Driven only by 3.2 to 4.3 m³/h of pool water, this valve must shut and reopen by itself 5 to 6 times a second, so that the jolts walk a pool cleaner forward. Measured from its seat, a 32.4 mm nozzle stands 11 mm into its inlet; a chamber with a 40.8 mm mouth clamps its end at 2.5 mm height, with a tip that slopes up to 3.7 mm at 46 mm across, inside a 49 mm socket, and widens to 53 mm by 72 mm; at 132 mm begins the outlet pipe, 33.4 mm across for 3 mm and 32.8 mm beyond, which is held in by a stiff ring of 37.7 mm bore, 6 mm long, at 139 mm. It passes 8 mm stones, sees suction peaks of 0.55 bar in chlorinated water, which reach the chamber round it too, through a gap round the pipe, should last 2,500 hours and goes in through the chamber's mouth; 50,000 a year, besides spares.

2,500 hours at 6 beats a second is 54 million bends, so the valve is a single soft tube with no hinge. Silicone of 55 Shore A stands the water. It is moulded on two cores that meet in the waist and are stripped out through the collars.

The tube is round at both ends and flattened between, with a 2.5 mm wall. Open, the waist is about 10 mm high and 37 mm wide, so 8 mm stones pass. At 3.2 m³/h water runs through it at about 3 m/s, and the drop in pressure draws the walls together. Once they shut, the suction in the chamber pulls them open again. The beat and the life are to be tested.

The inlet flange is 3 mm thick and squeezed by 0.5 mm. It thickens toward its rim, so it can't be drawn in under the chamber's tip. Two beads grip the mouth.

The outlet collar has a 32.1 mm bore, stretched on the pipe, and a groove for the ring. Five ribs on each flat side stiffen the waist toward the outlet.

The model, in CadQuery:

```python
"""Diaphragm. Pinch valve of 55 Shore A, the cleaner's only motor"""

import cadquery as cq

S_SEAT = 8  # the seat, where the model has z = 0; this and S_PIPE count from a point 8 mm below it
S_PIPE = 140  # lower end of the outlet pipe, 132 mm from the seat
LEAD = 0.6  # lead-in of the chamber's mouth; the flange thickens from there outward
FLANGE_D, FLANGE_T, FLANGE_SQUEEZE = 45.8, 2.5, 0.5
DOVETAIL = 1.2  # the flange thickens toward its rim, so that it can't be drawn in under the chamber's tip
DIAPHRAGM_L, DIAPHRAGM_WALL = 150, 2.5
INLET_D, INLET_BORE, INLET_L, INLET_BEADS, INLET_GRIP = 39.4, 33, 16, (7, 12), 0.5
OUTLET_D, OUTLET_BORE, RING_SEAT_D, RING_Z = 40, 32.1, 37, 139
WAIST = [(14, 18.6, 18.6), (26, 19.3, 16), (46, 20.5, 11), (66, 21, 8), (86, 21, 8), (104, 20.5, 11.3), (120, 19, 15.3), (131, 17.4, 17.4)]  # z, half width, half thickness
PLEATS, PLEAT_T, PLEAT_PITCH, PLEAT_Z = 5, 2.4, 6, (92, 129)
RING_H = 6
CHAMBER_MOUTH = 40.8


def turned(*points):
    """A half section (r, z) revolved about Z."""
    return cq.Workplane("XZ").polyline(points).close().revolve(360, (0, 0, 0), (0, 1, 0))


def waist(wall=0.0, longer=0.0):
    """The diaphragm between its collars: round at both ends, flat in the middle."""
    sections = []
    for k, (z, wide, thick) in enumerate(WAIST):
        z += longer * ((k == len(WAIST) - 1) - (k == 0))
        sections.append(cq.Wire.makeEllipse(wide - wall + 0.01, thick - wall, cq.Vector(0, 0, z), cq.Vector(0, 0, 1), cq.Vector(0, 1, 0)))
    return cq.Workplane(obj=cq.Solid.makeLoft(sections))


flange, seat = FLANGE_T + FLANGE_SQUEEZE, S_PIPE - S_SEAT
inlet, outlet, grip, bead = INLET_D / 2, OUTLET_D / 2, OUTLET_BORE / 2, CHAMBER_MOUTH / 2 + INLET_GRIP
beads = [p for z in INLET_BEADS for p in ((inlet, z - 2), (bead, z - 1), (bead, z + 1), (inlet, z + 2))]

z0, z1 = PLEAT_Z
pleat = (
    cq.Workplane("XZ")
    .polyline([(-4, z0 - 4), (4, z0 - 4), (13, z0 + 6), (17, z1 - 8), (17, z1), (-17, z1), (-17, z1 - 8), (-13, z0 + 6)])
    .close()
    .extrude(PLEAT_T / 2, both=True)
)
core = cq.Workplane("XY").circle(outlet - 1.5).extrude(DIAPHRAGM_L)

part = waist()
for k in range(PLEATS):
    part = part.union(pleat.translate((0, (k - (PLEATS - 1) / 2) * PLEAT_PITCH, 0)).intersect(core))

result = (
    part
    .union(turned((0, 0), (FLANGE_D / 2, 0), (FLANGE_D / 2, flange + DOVETAIL), (CHAMBER_MOUTH / 2 + LEAD, flange), (inlet, flange), *beads, (inlet, INLET_L - 1), (inlet - 3, INLET_L + 1), (0, INLET_L + 1)))
    .union(turned((0, seat - 5), (outlet - 4.5, seat - 5), (outlet - 1, seat - 2.5), (outlet - 1, RING_Z - 3), (outlet, RING_Z - 2), (outlet, RING_Z), (RING_SEAT_D / 2, RING_Z), (RING_SEAT_D / 2, RING_Z + RING_H),
                  (outlet - 0.4, RING_Z + RING_H), (outlet - 0.4, RING_Z + RING_H + 2), (outlet - 2, DIAPHRAGM_L), (0, DIAPHRAGM_L)))
    .cut(waist(DIAPHRAGM_WALL, 1.5))
    .cut(turned((0, 0), (INLET_BORE / 2 + 1, 0), (INLET_BORE / 2, 2), (INLET_BORE / 2, WAIST[0][0]), (0, WAIST[0][0])))
    .cut(turned((0, seat), (grip, seat), (grip, DIAPHRAGM_L - 1), (grip + 1, DIAPHRAGM_L), (0, DIAPHRAGM_L)))
)
```
